Five blades have to be carried on a motor shaft at up to 7,000 rpm and 230 Nm. Heights are from the shoulder that the hub rests on, the end of a spacer on the shaft. The shaft is 28 mm across, with an 8 × 7 × 32 mm key centred at 19 mm and standing 3 mm proud; a washer and M20 nut clamp down at 40 mm. Blade roots are flat, 36 mm wide and 12 mm thick. Their undersides lie at 21 mm, they start 26.5 mm from the axis, and each has two 10 mm holes at 46 and 70 mm radius. A separate ring on top of the roots shares their pull, 25 kN a blade, equally with the hub. The motor's face is 11 mm below the shoulder, but only 3 mm within 38 mm of the axis, and nuts need room above it. The fan must be balanced after assembly. We need 240 a year.

Half of 25 kN over two holes is 6.25 kN each. A 7 mm flange gives 6,250/(10 × 7) = 89 MPa of bearing, easy for 7075-T6. The key is the harder case: 230 Nm at 15.5 mm is 14.8 kN on a flank of 3 × 24 mm, or 206 MPa. That settles the alloy.

The hub is turned from both sides. A 50 mm boss, 40 mm long, fills the space from shoulder to washer and ends 1.5 mm short of the blade roots. The flange is 170 mm across and its top is at 21 mm, which leaves 25 mm over the motor's face, and 17 mm over its raised middle, for nuts and screw ends. The ten blade holes are reamed in a jig, since these bores place the blades. Between the blades, at 74 mm radius, five tapped M6 holes take trim screws for balancing. The keyway is broached.

The model, in build123d:

```python
"""Fan hub. z runs up the shaft, and the shoulder that the hub rests on is at z = 173."""

import math
from collections import namedtuple
from build123d import *

def sin(a):
    return math.sin(math.radians(a))


def cos(a):
    return math.cos(math.radians(a))


def ring(radius, count, start=0):
    return [(radius * cos(start + 360 * k / count), radius * sin(start + 360 * k / count)) for k in range(count)]


Drill = namedtuple("Drill", "at along d depth tap tap_depth pitch", defaults=(0, 0, 0))
LEAD = 0.5
FAN_SEAT_R = 14
KEY, KEYS = (8, 7, 32), [(11, 82), (10, 192)]  # DIN 6885 A 8 x 7 x 32; floor radius and middle z of two keyways in the shaft, of which the second is the hub's
BLADES = 5
FAN_Z = 200
HUB_R = 85
HUB_Z = (173, 213)
BOSS_R = 25
HUB_T = 7
TANG_T = 12
BLADE_BOLT_RS = (46, 70)
SHOULDER = (10, 25)
TRIM_R = 74  # blades are matched within 0.2 g; the fan is balanced to G 2.5 by set screws in hub and clamp, which aren't drawn


def facing(point, way):
    """A place whose z points that way."""
    return Plane(point, z_dir=way).location


def outline(points, radius=0, plane=Plane.XY):
    face = Face(Wire.make_polygon(points))
    return plane * (face.fillet_2d(radius, face.vertices()) if radius else face)


def half_section(points):
    """The sketch of a round piece, from (radius, z) corners."""
    return outline(points, plane=Plane.XZ)


def drilled(holes):
    """What drills and taps take out."""
    def hole(h):
        mouth = [(h.tap / 2, -1), (h.tap / 2, h.tap_depth), (h.d / 2, h.tap_depth)] if h.tap else [(h.d / 2, -1)]
        return Solid.revolve(half_section([(0, -1), *mouth, (h.d / 2, h.depth), (0, h.depth + 0.3 * h.d)]), 360, Axis.Z)

    return [facing(h.at, h.along) * hole(h) for h in holes]


def turned(profile, holes=()):
    with BuildPart() as piece:
        revolve(half_section(profile))
        if holes:
            add(drilled(holes), mode=Mode.SUBTRACT)
    return piece.part


def keyway_to(key):
    return KEYS[key][0] + KEY[1] + 0.3


def step_up(r, z):
    """Where a shaft grows to r, going up, with its lead-in."""
    return [(r - LEAD, z), (r, z + LEAD)]


def step_down(r, z):
    return [(r, z - LEAD), (r - LEAD, z)]


TANG_Z = FAN_Z - TANG_T / 2
BLADE_BOLTS = [place for r in BLADE_BOLT_RS for place in ring(r, BLADES)]
HUB_UNDERSIDE = [*step_up(BOSS_R, HUB_Z[0]), (BOSS_R, TANG_Z - HUB_T), *step_up(HUB_R, TANG_Z - HUB_T)]
HUB_TOP = [(HUB_R, TANG_Z), (BOSS_R, TANG_Z), *step_down(BOSS_R, HUB_Z[1])]
HUB_BORE = [(FAN_SEAT_R + LEAD, HUB_Z[1]), (FAN_SEAT_R + 0.01, HUB_Z[1] - LEAD), (FAN_SEAT_R + 0.01, HUB_Z[0] + LEAD), (FAN_SEAT_R + LEAD, HUB_Z[0])]


def flange_holes(top, t):
    """Reamed holes for the blade bolts, and tapped ones between the blades for balancing."""
    bolts = [Drill((x, y, top), (0, 0, -1), SHOULDER[0], t + 3) for x, y in BLADE_BOLTS]
    return bolts + [Drill((x, y, top), (0, 0, -1), 5, t + 5, 6, t + 3) for x, y in ring(TRIM_R, BLADES, 180 / BLADES)]


with BuildPart() as hub:
    add(turned(HUB_UNDERSIDE + HUB_TOP + HUB_BORE, flange_holes(TANG_Z, HUB_T)))
    Box(keyway_to(1), KEY[0], HUB_Z[1], align=(Align.MIN, Align.CENTER, Align.MIN), mode=Mode.SUBTRACT)

result = hub.part
```
